- What it does: base of a truck's steering tiller. It turns with the tiller on a vertical spindle and limits the swing to 90° each way.
- All sizes are from the spindle's axis.
- Below: a spindle flange of 52 diameter, with four M6 threads on a 38 circle. A fixed housing lies 1 mm under this part.
- Stop: a fixed pin of 10 diameter, 36 from the axis, on the side away from the handle when the tiller is straight. It stands 7 mm above this part's underside.
- Above: a flat plate, welded to this part, that carries the tiller's pivot. A cable bush of 14.1 diameter comes down from it through the centre, 8 mm deep.
- A cover leaves 100 mm of diameter.
- Load: someone leans on the handle with 300 N at 0.47 m, with the tiller at the end of its swing.
- Indoors. 300 a year.

At the end of the swing 300 N x 0.47 m has to be held 36 mm from the axis, which puts 3.9 kN on the pin. The plate is 8 mm thick and the pin stands 7 mm into it, so the slot's end sees 3,900 / (7 x 10) = 56 MPa. S355 takes that without a hardened insert.

The stop is a curved slot, 10.5 wide for the 10 mm pin. Its centreline runs 89.6° each way. The quarter millimetre of play at each end adds the other 0.4°.

The disc is 92 in diameter, which leaves 4.75 mm outside the slot and still fits under the cover. Four 6.6 holes take the spindle's screws. The centre hole is 15, so that the bush passes freely and is held only by the plate above.

Outline, slot and holes all come from one laser cut, so the stop needs no machining.

CAD program (CadQuery, mm):

```python
"""Tiller foot. z = 0 is the floor that the truck stands on, and the part's underside lies at POST_Z; the stop pin is on +x."""

import math
import cadquery as cq

CLEAR = {3: 3.4, 4: 4.5, 5: 5.5, 6: 6.6, 8: 9, 10: 11, 12: 13.5, 16: 17.5}  # ISO 273, medium
SPINDLE_PCD = 38
POST_Z = 981
POST_T = 8
CABLE_BUSH_D = 14
FOOT_R = 46
STOP_R = 36
STOP_D = 10
TILLER_SWING = 90


def sin(angle):
    return math.sin(math.radians(angle))


def cos(angle):
    return math.cos(math.radians(angle))


def polar(r, angle, about=(0, 0)):
    return (about[0] + r * cos(angle), about[1] + r * sin(angle))


def level(z):
    return cq.Workplane("XY", origin=(0, 0, z))


def clevis_disc(z, bore):
    return (
        level(z)
        .circle(FOOT_R)
        .circle(bore / 2)
        .polarArray(SPINDLE_PCD / 2, 45, 360, 4)
        .circle(CLEAR[6] / 2)
        .extrude(POST_T)
    )


def make_tiller_foot():
    foot = clevis_disc(POST_Z, CABLE_BUSH_D + 1)
    # the ends of this slot stop the swing
    end = TILLER_SWING - 0.4
    half = (STOP_D + 0.5) / 2
    slot = (
        level(POST_Z)
        .moveTo(*polar(STOP_R + half, -end))
        .threePointArc((STOP_R + half, 0), polar(STOP_R + half, end))
        .threePointArc(polar(half, end + 90, polar(STOP_R, end)), polar(STOP_R - half, end))
        .threePointArc((STOP_R - half, 0), polar(STOP_R - half, -end))
        .threePointArc(polar(half, -end - 90, polar(STOP_R, -end)), polar(STOP_R + half, -end))
        .close()
        .extrude(POST_T)
    )
    return foot.cut(slot)


result = make_tiller_foot()
```
